Holds a toy robot's AA cells and ties its side frames together in front. Datum: middle of the bottom; x rearward, z up, mm.

- Four cells in series, up to 14.5 x 50.5, loaded from below. Contacts: 0.3 plates, 13 tall, 13.9 wide over their barbs, or 28.9 for a pair; on each of the two single ones a tail 3 wide stands 6 higher, for the wiring; plus dimples 0.9 high, minus springs 5.6 long. A reversed cell must stay off; nubs are at least 1 high and at most 5.5 across.
- Frames at y ±38.9: spigots 5.4 x 1.2 with 2.9 screws at x -25.7 and -5, z 20.2.
- Front-wheel sleeves, 14 across, at x -17.6, z 28.1, reach in to y ±27.9; each presses down with 84 N.
- Door: M3 screw at (-14, -31); hooks 8 wide at x ±16, z 1.7 to 3, toward +y.
- Switch: (10, -30.5), ears at z 5.1, screws 19 apart.
- Lid at z 30.3, screws at x ±26; a 15 x 3.2 tongue enters under its front.
- Battery lead: two cores, 1.3 thick, leave through the rear wall at y -33, z 25.5; a tab on the lid, 3.7 wide, reaches down to z 26 and pinches them.
- Room: x ±38. 100,000 a year.

Cells come from below, while wiring comes from above and the wheel sleeves from the sides, over the cells, so I put a floor between two open rooms. Its faces at z 16.7 and 18.4 leave 1.7 mm. An ABS moulding gives both rooms with the mould's two halves; two slides add the side screw holes, their spigot seats and the hook windows.

The paired contacts set a 15 mm cell pitch. Four cells in one layer take 60 mm of the width, and the strip left beside them holds switch and door screw. A guard wall stands 0.5 mm before each plus dimple, with a 6.4 mm slot: a 5.5 mm nub passes, a flat cell foot cannot. Ribs back up the plates, and side walls give their edges a press fit.

The outside is 66 x 78 x 30.3 mm. Saddles in the side walls clear the sleeves, and a 1.4 mm rib under each inner end takes the 84 N on about 9 mm of its width, at 7 MPa. The door screw gets a hole for a brass insert, as cells are changed often.

CAD program (FreeCAD, mm):

```python
"""Battery box."""

import math
import FreeCAD as App
import Part
from FreeCAD import Vector

WALL = 1.7
RIB = 1.2
DRAFT = 1.0
SEAT_DRAFT = 0.6
PLAY = 0.2
ROOT_R = 0.5
SMALL_PILOT = 1.7
SMALL_BOSS = 4.6
LARGE_PILOT = 2.3
LARGE_BOSS = 6.2
NOSE_D, NOSE_L, NOSE_BOSS = 5.4, 1.2, 8.4  # each screw well of a side frame ends in a spigot that locates what it holds
AXLE_X = 59
AXLE_Z = 33.5
AXLE_ROOT = 27.7
SLEEVE_D = 14
SLEEVE_FOOT = AXLE_ROOT + PLAY
MODULE_TILT = 5
BOX_AT, BOX_L, BOX_W, BOX_H, BOX_FLOOR, BOX_SEAM = (-39, 0, 7), 66, 78, 30.3, 18.4, 5
BOX_SCREW_X, BOX_SCREW_Z, LID_SCREW_X = (-25.7, -5), 20.2, (-26, 26)
CELL_L = 50.3
CELL_PITCH = 15
CELL_Z = 9.3
CELL_FIRST_Y = -16
CELL_Y = [CELL_FIRST_Y + k * CELL_PITCH for k in range(4)]
DOOR_SCREW, DOOR_HOOK_X, DOOR_HOOK_W, SWITCH_AT, SWITCH_Z = (-14, -31), (-16, 16), 8, (10, -30.5), 5.1
SWITCH_EAR = 0.5
SWITCH_HOLES = 19
SWITCH_PITCH = 4.7
KEEP_WASHER = (5.5, 0.5)
DOOR_WELL = 2.6
INSERT_D = 4
INSERT_L = 6
BATTERY_LEAD = (-33, 25.5)  # y and z of its way out
STRIP_T = 0.3
CONTACT_W = 13.6
TAIL_W = 3
DIMPLE_H = 0.9
PLUS_RECESS = 0.5
PLUS_SLOT = 6.4
MINUS_SLOT = 9
COIL_FITTED = 5.6
SENSOR_TONGUE = (15, 3.2)
WIRE_D, WIRE_GRIP = 1.3, 1  # a core of the battery lead, and the height that the lid's tab leaves for it in the notch
BOX = App.Placement(Vector(*BOX_AT), App.Rotation(Vector(0, 1, 0), -MODULE_TILT))
FAR = 150


def slope(angle):
    return math.tan(math.radians(angle))


def rectangle(length, width, radius=0, at=(0, 0), z=0):
    """A rectangular wire at height z, with round corners if it has a radius."""
    arcs, corners = [], []
    for k, (i, j) in enumerate(((-1, -1), (1, -1), (1, 1), (-1, 1))):
        centre = Vector(at[0] + i * (length / 2 - radius), at[1] + j * (width / 2 - radius), z)
        corners.append(centre)
        if radius:
            angles = [math.radians(a + 90 * k) for a in (180, 225, 270)]
            arcs.append(Part.Arc(*[centre + Vector(radius * math.cos(a), radius * math.sin(a), 0) for a in angles]))
    if not radius:
        return Part.makePolygon(corners + corners[:1])
    edges = []
    for arc, following in zip(arcs, arcs[1:] + arcs[:1]):
        edges += [arc.toShape(), Part.makeLine(arc.EndPoint, following.StartPoint)]
    return Part.Wire(edges)


def prism(length, width, z0, z1, draft=DRAFT, radius=0, at=(0, 0)):
    """A rectangular block from z0, where it has its size, to z1; it narrows by the draft, or widens if that is negative."""
    by = abs(z1 - z0) * slope(draft)
    start = rectangle(length, width, radius, at, z0)
    end = rectangle(length - 2 * by, width - 2 * by, radius - by if radius else 0, at, z1)
    return Part.makeLoft([start, end] if z1 > z0 else [end, start], True, True)


def post(d, z0, z1, draft=DRAFT, at=(0, 0)):
    """A round boss or hole, d across at z0, that narrows by the draft toward z1."""
    height = abs(z1 - z0)
    base = Vector(at[0], at[1], min(z0, z1))
    if not draft:
        return Part.makeCylinder(d / 2, height, base)
    radii = [d / 2, d / 2 - height * slope(draft)][:: 1 if z1 > z0 else -1]
    return Part.makeCone(*radii, height, base)


def pilot(d, z0, z1, draft=SEAT_DRAFT, at=(0, 0)):
    """A cored hole, d across halfway down, with a lead-in at z0."""
    mouth = d + abs(z1 - z0) * slope(draft)
    lead_in = post(mouth + 0.6, z0, z0 + math.copysign(0.4, z1 - z0), 45, at)
    return post(mouth, z0, z1, draft, at).fuse(lead_in).removeSplitter()


def nose_seat(z0, way):
    """The seat for the spigot of a side frame's screw well, sunk from z0 that way."""
    return pilot(NOSE_D + PLAY, z0, z0 + way * (NOSE_L + PLAY))


def across(profile, y=0, half=FAR):
    """Extrudes a side outline, drawn in the XZ plane, to both sides of y."""
    return Part.Face(profile).translated(Vector(0, y - half, 0)).extrude(Vector(0, 2 * half, 0))


BOX_SIDE = BOX_W / 2 - (BOX_H - BOX_SCREW_Z - LARGE_BOSS / 2) * slope(SEAT_DRAFT)
BAY_X, BAY_TOP = (CELL_L + DIMPLE_H + COIL_FITTED) / 2 + STRIP_T, BOX_FLOOR - WALL
PLUS_X = BAY_X - STRIP_T - DIMPLE_H
PLUS_ENDS, GUARD_X = [(-1) ** k for k in range(len(CELL_Y))], PLUS_X - PLUS_RECESS
LINK_CONTACTS = [(-1, (CELL_Y[0] + CELL_Y[1]) / 2), (1, (CELL_Y[1] + CELL_Y[2]) / 2), (-1, (CELL_Y[2] + CELL_Y[3]) / 2)]  # end, y
END_CONTACTS = [(1, CELL_Y[0]), (1, CELL_Y[3])]
DOOR_L, DOOR_W, DOOR_SEAT = BOX_L - 2 * WALL - 1, BOX_W - 2 * WALL - 1, DOOR_WELL + WALL + KEEP_WASHER[1]
BOX_AXLE = BOX.inverse().multVec(Vector(-AXLE_X, 0, AXLE_Z))


def box_notches():
    """The ways of the sensor's tongue and of the battery lead through the rim, and the saddles of the idlers' sleeves."""
    tongue_w, tongue_t = SENSOR_TONGUE
    notches = [
        prism(2 * WALL + 1, tongue_w + 2 * PLAY, BOX_H - tongue_t, BOX_H, -3, at=(-BOX_L / 2, 0)),
        prism(2 * WALL + 1, 3 * WIRE_D, BATTERY_LEAD[1] - WIRE_GRIP / 2, BOX_H, -3, at=(BOX_L / 2, BATTERY_LEAD[0])),
    ]
    for y, half, d in ((BOX_W / 2, WALL + 1, SLEEVE_D + 0.3), (SLEEVE_FOOT + 2, RIB, SLEEVE_D + 0.05)):
        sides = [Vector(BOX_AXLE.x + way * (d / 2 + rise * slope(3)), 0, BOX_AXLE.z + rise) for way, rise in ((-1, 0), (-1, 5), (1, 5), (1, 0))]
        arc = Part.Arc(sides[-1], Vector(BOX_AXLE.x, 0, BOX_AXLE.z - d / 2), sides[0])
        saddle = Part.Wire(Part.makePolygon(sides).Edges + [arc.toShape()])
        for way in (1, -1):
            notches.append(across(saddle, way * y, half))
    return notches


def tail_slots():
    return [prism(1.2, TAIL_W + 1, BOX_FLOOR, BAY_TOP, 3, at=(end * (BAY_X - STRIP_T / 2), y)) for end, y in END_CONTACTS]


def switch_opening():
    return prism(2 * SWITCH_PITCH + 3, 5, BOX_FLOOR, BAY_TOP, 3, 1, SWITCH_AT)


def hook_windows():
    window = prism(DOOR_HOOK_W + 0.6, 2.2, BOX_W / 2 - WALL - 0.6, BOX_W / 2, -DRAFT)
    window = window.rotated(Vector(0, 0, 0), Vector(1, 0, 0), -90)
    return [window.translated(Vector(x, 0, WALL + 1.1)) for x in DOOR_HOOK_X]


tongue_t, bay_y0 = SENSOR_TONGUE[1], CELL_Y[0] - CELL_PITCH / 2 - PLAY
switch_screws = [(SWITCH_AT[0] + way * SWITCH_HOLES / 2, SWITCH_AT[1]) for way in (1, -1)]

box = prism(BOX_L, BOX_W, BOX_H, BOX_SEAM, SEAT_DRAFT, 3)
box = box.fuse(prism(BOX_L - 0.8, BOX_W - 0.8, BOX_SEAM, 0, SEAT_DRAFT, 2.6)).removeSplitter()
box = box.makeFillet(0.6, [e for e in box.Edges if abs(e.CenterOfMass.z) < 0.01])
box = box.cut(prism(BOX_L - 2 * WALL, BOX_W - 2 * WALL, BOX_H, BOX_FLOOR, SEAT_DRAFT, 3 - WALL))
box = box.makeFillet(ROOT_R, [e for e in box.Edges if abs(e.CenterOfMass.z - BOX_FLOOR) < 0.01])

# the bay for four AA cells
bay = prism(DOOR_L + 2 * PLAY, DOOR_W + 2 * PLAY, 0, BAY_TOP, SEAT_DRAFT, 3 - WALL)
bay = bay.cut(prism(BOX_L, 1.5, BAY_TOP, WALL, SEAT_DRAFT, at=(0, bay_y0 - 0.75)))
for y in CELL_Y[1:]:
    bay = bay.cut(prism(30, RIB, BAY_TOP, BAY_TOP - 3.5, DRAFT, at=(0, y - CELL_PITCH / 2)))
for end in (1, -1):  # a guard before the contacts: only a cell's nub reaches through it to a plus contact, and a reversed cell stays off
    thick = BAY_X - STRIP_T - 0.1 - GUARD_X
    guard = prism(thick, BOX_W / 2 - bay_y0 + 1, BAY_TOP, CELL_Z - 4, SEAT_DRAFT, at=(end * (GUARD_X + thick / 2), (BOX_W / 2 + bay_y0 - 1) / 2))
    for y, plus in zip(CELL_Y, PLUS_ENDS):
        guard = guard.cut(prism(4, PLUS_SLOT if plus == end else MINUS_SLOT, CELL_Z + 4, 0, -SEAT_DRAFT, at=(end * GUARD_X, y)))
    bay = bay.cut(guard)
    for y in CELL_Y:  # a rib behind each contact
        bay = bay.cut(prism(4, 1.4, BAY_TOP, WALL, SEAT_DRAFT, at=(end * (BAY_X + 2), y)))
bay = bay.removeSplitter()
barb_walls = {(end, y + way * CELL_PITCH) for end, y in LINK_CONTACTS for way in (1, -1)}
barb_walls |= {(end, y + way * CELL_PITCH / 2) for end, y in END_CONTACTS for way in (1, -1)}
for end, y in sorted(barb_walls):
    bay = bay.cut(prism(5, CELL_PITCH - CONTACT_W, BAY_TOP, WALL, SEAT_DRAFT, at=(end * (GUARD_X + 2.7), y)))  # the barbs bite into these walls
bay = bay.cut(post(2 * INSERT_D, DOOR_SEAT, BAY_TOP, -SEAT_DRAFT, DOOR_SCREW))
for at in switch_screws:
    bay = bay.cut(post(SMALL_BOSS, SWITCH_Z + SWITCH_EAR, BAY_TOP, -SEAT_DRAFT, at))
box = box.cut(bay.removeSplitter()).removeSplitter()

box = box.cut(post(INSERT_D, DOOR_SEAT, DOOR_SEAT + INSERT_L, 0, DOOR_SCREW))
box = box.cut(post(INSERT_D - 0.3, DOOR_SEAT + INSERT_L, BAY_TOP, SEAT_DRAFT, DOOR_SCREW))
for at in switch_screws:
    box = box.cut(pilot(SMALL_PILOT, SWITCH_Z + SWITCH_EAR, BAY_TOP, at=at))
box = box.cut(switch_opening())
for slot in tail_slots():
    box = box.cut(slot)

for way in (1, -1):  # bosses for the side frames' screws, and a rib under each idler's sleeve
    rib = prism(SLEEVE_D - 2, RIB + 0.2, BOX_FLOOR, BOX_SCREW_Z + 2.5, at=(BOX_AXLE.x, way * (SLEEVE_FOOT + 2)))
    box = box.fuse(rib).removeSplitter()
    for x in BOX_SCREW_X:
        for width, length in ((LARGE_BOSS, 12.5), (NOSE_BOSS, 1.8)):
            top, side = BOX_SCREW_Z + width / 2 - 0.3, width / 2 + 1
            boss = prism(width, length, BOX_FLOOR, top + 0.1, at=(x, way * (BOX_W / 2 - 1 - length / 2)))
            points = [(x - side, BOX_FLOOR), (x + side, BOX_FLOOR), (x + side, top - 2.8), (x + side - 2.8, top), (x - side + 2.8, top), (x - side, top - 2.8)]
            outline = Part.makePolygon([Vector(px, 0, pz) for px, pz in points + points[:1]])
            box = box.fuse(boss.common(across(outline))).removeSplitter()
        for hole in (nose_seat(BOX_SIDE + 0.05, -1), pilot(LARGE_PILOT, BOX_SIDE + 0.05 - NOSE_L - PLAY, BOX_W / 2 - 12.3)):
            hole = hole.rotated(Vector(0, 0, 0), Vector(1, 0, 0), -90 * way)
            box = box.cut(hole.translated(Vector(x, 0, BOX_SCREW_Z)))

for x, top in zip(LID_SCREW_X, (BOX_H - tongue_t, BOX_H)):
    box = box.fuse(post(SMALL_BOSS, top, BOX_FLOOR, -SEAT_DRAFT, (x, 0))).removeSplitter()
    box = box.cut(pilot(SMALL_PILOT, top, BOX_FLOOR, at=(x, 0)))
for opening in box_notches() + hook_windows():
    box = box.cut(opening)

result = box.removeSplitter()
Part.show(result)
```
